- Lies under the heads of six M4 x 20 screws, grade 12.9, that bolt a robot's elbow to its reducer.
- Each screw pulls 5.6 kN, and the joint holds by friction alone, so the preload must last.
- Screws: on Ø23, equally spaced, heads Ø7.
- Beneath: a web of cast aluminium A356, 7 mm thick, with a Ø12 hole in the centre. The milled seat is Ø34. A slot of 4.04 x 5.04 mm goes through the web on Ø23, midway between two screws; the reducer's Ø4 dowel, which only sets the angle, stands 6 mm into it.
- Beyond the web, the reducer's threads are 11 mm deep.
- Closed, dry housing. 500 a year.

A bare M4 head presses on a ring of only 23 mm², so 5.6 kN makes about 250 MPa. Cast aluminium would settle under that and the preload would fade. One steel ring under all six heads rests on about 610 mm² of the web, the dowel's slot taken off, so 33.6 kN makes 55 MPa on average. It isn't even: through 3 mm of steel the load spreads at about 30°, from Ø7 to Ø10.5, which leaves 80 to 90 MPa below each head, about a third of the bare figure.

I laser-cut it from C45 sheet, then tumble and blacken it. The outside is 33 mm, to drop into the 34 mm seat, and the bore is 13 mm, just clear of the central hole. The 4.5 mm screw holes then have 2.75 mm of steel on both sides.

The thickness of 3 mm also suits the screws: 20 - 3 - 7 leaves 10 mm in the thread, 1 mm short of its end.

CAD program (CadQuery, mm):

```python
"""J3 clamp ring."""

import cadquery as cq

CLEAR = {2.5: 2.9, 3: 3.4, 4: 4.5, 5: 5.5, 8: 9}
CLAMP_RINGS, CLAMP_T = {"J2": (37.5, 16), "J3": (33, 13)}, 3  # steel under the heads of the output screws


class Reducer:
    """A strain wave unit; heights run from its mounting face toward the output."""

    def __init__(self, flange_d, flange, body_d, body, pilot_d, pilot, pcd, screw,
                 cup_d, out_d, out, out_pcd, out_screw, seal):
        self.flange_d = flange_d
        self.flange = flange
        self.body_d = body_d
        self.body = body
        self.pilot_d = pilot_d
        self.pilot = pilot
        self.pcd = pcd
        self.screw = screw
        self.cup_d = cup_d
        self.out_d = out_d
        self.out = out
        self.out_pcd = out_pcd
        self.out_screw = out_screw
        self.seal = seal


SIZE_14 = Reducer(73, (0, 10), 56, 24, 38, 3, 65, 4, 35, 31, 27, 23, 4, 46)  # J3
axis = "J3"
r = SIZE_14

outside, bore = CLAMP_RINGS[axis]
result = (
    cq.Workplane("XY")
    .circle(outside / 2)
    .circle(bore / 2)
    .polarArray(r.out_pcd / 2, 0, 360, 6)
    .circle(CLEAR[r.out_screw] / 2)
    .extrude(CLAMP_T)
)
```
